A rover's wheel must be clamped to its drive shaft without backlash, and come free again after weeks in sand.

Datum: outer face of the wheel's boss, distances inward, mm.

- Boss: aluminium, 30 across, with a conical hole, 16 at its mouth, narrowing 5° a side, 10.4 deep. Five M3 threads on a 22.6 circle, evenly spaced.
- Shaft: shank 7.98 across with two flats 6.95 apart, standing 0.5 out of the boss. It enters from the inner end.
- Torque: 7 N m, both ways.
- Release: with a screwdriver-type key only, no puller or hammer.
- Weather: salt, wet sand.
- Quantity: twelve a year.

Salt and bare working surfaces call for stainless. 303 turns well, though salt pits it sooner than 304, and the piece comes from bar.

A cone drawn into the boss closes on the shank and removes all play. The slit, 0.8 mm wide, runs through one side between two screws, so the bush can close. With about 1 kN from each of five M3 screws and a friction of 0.15, the grip is 5,000 / (0.087 + 0.15) x 0.15 x 0.004 m = 13 N m. That is an estimate, but it exceeds 7 N m before the broached flats do anything; they stand behind it if a screw loosens.

The flange is 29 mm across and 3 mm thick. It stays 0.5 mm off the boss, otherwise it would land before the cone is tight.

A 5° taper can stick. Three threaded holes lie between the clamping holes, and screws driven into them press on the boss and push the bush out. The boss is aluminium, which corrodes against stainless in salt water and can jam the cone, so the cone goes in with waterproof grease and the shank stays dry. Even if grease brought the friction down to 0.1 everywhere, the grip would be 5,000 / (0.087 + 0.1) x 0.1 x 0.004 m = 11 N m.

CAD program (FreeCAD, mm):

```python
"""Taper bush. z = 0 is the flange's inner face, 0.5 outside the boss's outer face; +z points outward, away from the boss."""

import math

import FreeCAD as App
import Part
from FreeCAD import Vector

CLEAR = {2: 2.4, 2.5: 2.9, 3: 3.4, 4: 4.8}  # ISO 273, medium; coarse for M4
LEAD_IN = 0.4
TAPER_D = 16
TAPER_ANGLE = 5
BUSH_D, BUSH_T, BUSH_L, BUSH_GAP, BUSH_SLIT, BUSH_BORE, BUSH_FLATS = 29, 3, 10, 0.5, 0.8, 8, 7
BUSH_SCREWS, BUSH_SCREW_R, JACK_ANGLES = 5, 11.3, (72, 144, 288)


def sin(a):
    return math.sin(math.radians(a))


def cos(a):
    return math.cos(math.radians(a))


def tan(a):
    return math.tan(math.radians(a))


def ring_of(r, count, start=0):
    return [(r * cos(start + 360 * k / count), r * sin(start + 360 * k / count)) for k in range(count)]


def broken(points):
    """A polygon whose corners (u, v, c) are chamfered by c."""
    out = []
    for before, p, after in zip(points[-1:] + points[:-1], points, points[1:] + points[:1]):
        if len(p) == 2:
            out.append(p)
            continue
        out += [tuple(p[i] + (q[i] - p[i]) * p[2] / math.dist(p[:2], q[:2]) for i in (0, 1)) for q in (before, after)]
    return out


def lathe_section(profile):
    points = [Vector(x, 0, z) for x, z in broken(profile)]
    return Part.Face(Part.makePolygon(points + points[:1]))


def flatted(d, across):
    """A round section with two flats, which look along y."""
    r, y = d / 2, across / 2
    x = math.sqrt(r**2 - y**2)
    edges = [
        Part.Arc(Vector(x, -y, 0), Vector(r, 0, 0), Vector(x, y, 0)),
        Part.LineSegment(Vector(x, y, 0), Vector(-x, y, 0)),
        Part.Arc(Vector(-x, y, 0), Vector(-r, 0, 0), Vector(-x, -y, 0)),
        Part.LineSegment(Vector(-x, -y, 0), Vector(x, -y, 0)),
    ]
    return Part.Face(Part.Wire([e.toShape() for e in edges]))


def broached(d, across, z, depth):
    """A hole with two flats and a lead-in, up from z."""
    base = Vector(0, 0, z)
    sink_r = (d + LEAD_IN) / 2
    hole = flatted(d, across).translated(base).extrude(Vector(0, 0, depth))
    return hole.fuse(Part.makeCone(sink_r, 0, sink_r, base))


def bore(points, d, depth):
    """Round holes that go up from z = 0 at each point."""
    return [Part.makeCylinder(d / 2, depth, Vector(x, y, 0)) for x, y in points]


def taper_r(below_boss):
    return TAPER_D / 2 - below_boss * tan(TAPER_ANGLE)


BUSH_SCREW_AT = ring_of(BUSH_SCREW_R, BUSH_SCREWS, 180 / BUSH_SCREWS)
JACK_AT_BUSH = [(BUSH_SCREW_R * cos(a), BUSH_SCREW_R * sin(a)) for a in JACK_ANGLES]
BUSH_PROFILE = [(0, -BUSH_L), (taper_r(BUSH_L - BUSH_GAP), -BUSH_L, LEAD_IN), (taper_r(-BUSH_GAP), 0), (BUSH_D / 2, 0), (BUSH_D / 2, BUSH_T), (0, BUSH_T)]

bush = lathe_section(BUSH_PROFILE).revolve(Vector(0, 0, 0), Vector(0, 0, 1), 360)
bush = bush.cut(broached(BUSH_BORE, BUSH_FLATS, -BUSH_L, BUSH_L + BUSH_T))
bush = bush.cut(bore(BUSH_SCREW_AT, CLEAR[3], BUSH_T))
bush = bush.cut(bore(JACK_AT_BUSH, 2.5, BUSH_T))  # jacking threads
bush = bush.cut(Part.makeBox(BUSH_D, BUSH_SLIT, 3 * BUSH_L, Vector(0, -BUSH_SLIT / 2, -1.5 * BUSH_L)))  # filled with silicone against sand once it is tight

result = bush.removeSplitter()
Part.show(result)
```
